Service staff slide ten 12 V batteries at a time into a rack case. Each is 151 x 65 x 94 mm, 100 over its tabs, and weighs 2.5 kg; 1 mm tape goes beneath. I need their carrier, at most 32 kg loaded, 28 expected.

The bay is 201.9 mm wide and 530.4 deep, from a removable front plate to a bulkhead. The carrier slides on runners; guides 111.4 above them stop it tipping. Drawn out 360 mm, it has about 355 mm hanging free. The front plate must hold it against a 250 N pull.

Heights are from its underside. A moulded lid with a handle spans 97.2 to 110.2. Its 3 mm screws sit at 105.2: three a side, 5, 260 and 488 mm from the lid's front, and one at the back, 50 right of centre. A plug, 12 x 34, points backwards 73 right of centre at height 62, with M3 threads 28 above and below. An M4 earth stud is needed near it.

Make 4,000 a year.

Four batteries end to end need 604 mm and the bay has 530, so nine lie lengthwise in three columns and the tenth lies across the back. With 1 mm of slack per battery, the inside is 198 x 522 mm.

The tray is punched and folded from 1.2 mm galvanised sheet, because sliding would wear paint off. The side walls are 109.4 mm high and carry the overhang: 275 x 355/524 = 186 N at 178 mm is 33 N m, and over 2 x 1.2 x 109.4²/6 = 4,790 mm³ that makes 7 MPa. They end 0.8 mm below the lid's top, so plastic and not a steel edge meets the upper guides.

There is only 0.75 mm of play a side. The screw holes are therefore countersunk, and the rear corners taper in by 5 mm to find the bay.

At the front, both side walls run 5.25 mm past the end wall as noses, which stop on the front plate after 0.75 mm.

The part in FreeCAD (millimetres):

```python
"""Tray."""

import FreeCAD as App
import Part
from FreeCAD import Vector

T, R = 1.2, 1.2  # sheet thickness and inside bend radius
RELIEF, LAP = 3, 14  # corner relief, and the overlap by which the modelled strips fuse into one sheet
SINK_D, SINK_H = 5.5, 0.8
BEZEL = 34
BAT_L, BAT_W, BAT_H = 151, 65, 94
TAPE = 1
SLACK_W, SLACK_L, PLAY = 3, 4, 0.75  # 1 for each battery, and at each side of a tray
TRAY_W, TRAY_L = 3 * BAT_W + 2 * T + SLACK_W, 3 * BAT_L + BAT_W + 2 * T + SLACK_L
TRAY_Y = BEZEL + 6
BAT_TOP, LEAD_IN = T + TAPE + BAT_H, 10
LID_H = 13
LID_Z = BAT_TOP + 1
LID_SCREW_Y = (5, 260, 488)
LID_SCREW_Z = 8
PLUG_W = 12
PLUG_H = 34
PLUG_SCREWS = [(0, -28), (0, 28)]
TRAY_STUD = (89, 500)

# each seat is a point on the outer face and the direction into the metal
LID_SEATS = [(Vector(s * TRAY_W / 2, y, LID_Z + LID_SCREW_Z), Vector(-s, 0, 0)) for s in (-1, 1) for y in LID_SCREW_Y]
LID_SEATS.append((Vector(50, TRAY_L, LID_Z + LID_SCREW_Z), Vector(0, -1, 0)))
PLUG = Vector(73, TRAY_L, 62)


def folded(axis, start, end, *path):
    """A strip from start to end along axis, folded to path; the metal lies to the left of the path."""
    placement = {
        "x": App.Placement(Vector(start, 0, 0), App.Rotation(Vector(1, 1, 1), 120)),
        "y": App.Placement(Vector(0, end, 0), App.Rotation(Vector(1, 0, 0), 90)),
        "z": App.Placement(Vector(0, 0, start), App.Rotation()),
    }[axis]
    points = [Vector(u, v, 0) for u, v in path]
    legs = [(b - a).normalize() for a, b in zip(points, points[1:])]
    lefts = [Vector(-leg.y, leg.x, 0) for leg in legs]
    sides = []
    for radius in (R + T, R):  # every bend turns left, so the path is the outside of the bends
        inset = R + T - radius
        at = points[0] + lefts[0] * inset
        side = []
        for corner, m, n in zip(points[1:], lefts, lefts[1:]):
            centre = corner + (m + n) * ((R + T) / (1 + m.dot(n)))
            a, b = centre - m * radius, centre - n * radius
            middle = centre - (m + n).normalize() * radius
            side += [Part.LineSegment(at, a), Part.Arc(a, middle, b)]
            at = b
        side.append(Part.LineSegment(at, points[-1] + lefts[-1] * inset))
        sides.append(side)
    outside, inside = sides
    first = Part.LineSegment(points[0] + lefts[0] * T, points[0])
    last = Part.LineSegment(points[-1], points[-1] + lefts[-1] * T)
    outline = outside + [last] + inside[::-1] + [first]
    wire = Part.Wire([line.toShape() for line in outline])
    strip = Part.Face(wire).extrude(Vector(0, 0, end - start))
    return strip.transformed(placement.toMatrix())


def pierce(seats, d):
    return [Part.makeCylinder(d / 2, T, point, into) for point, into in seats]


def countersink(seats):
    return [Part.makeCone(SINK_D / 2, SINK_D / 2 - SINK_H, SINK_H, point, into) for point, into in seats]


x, top, bend, back = TRAY_W / 2, LID_Z + LID_H - 0.8, TRAY_L - LEAD_IN, TRAY_W / 2 - 7
lead_in = [(x, bend - LAP), (x, bend), (x - LEAD_IN / 2, TRAY_L - 1)]
parts = [
    folded("y", RELIEF, bend - 4, (-x, top), (-x, 0), (x, 0), (x, top)),
    folded("x", RELIEF - x, x - RELIEF, (0, LID_Z), (0, 0), (LAP, 0)),
    folded("x", -back, back, (bend - LAP, 0), (TRAY_L, 0), (TRAY_L, top)),
]
for path in (lead_in, [(-u, v) for u, v in lead_in[::-1]]):
    parts.append(folded("z", 2 * RELIEF, top, *path))
for nose_x in (-x, x - T):
    corner = Vector(nose_x, PLAY + BEZEL - TRAY_Y, 2 * RELIEF)
    parts.append(Part.makeBox(T, LAP, top - 2 * RELIEF, corner))  # noses that the retaining plate stops
p = parts[0].multiFuse(parts[1:]).removeSplitter()

w, h = PLUG_W + 0.4, PLUG_H + 0.4
p = p.cut(Part.makeBox(w, 2 * T, h, PLUG - Vector(w / 2, T, h / 2)))
screws = [(PLUG + Vector(u, 0, v), Vector(0, -1, 0)) for u, v in PLUG_SCREWS] + LID_SEATS
p = p.cut(pierce(screws, SINK_D - 2 * SINK_H))
p = p.cut(countersink(screws))
p = p.cut(pierce([(Vector(*TRAY_STUD, T), Vector(0, 0, -1))], 4))

result = p
Part.show(result)
```
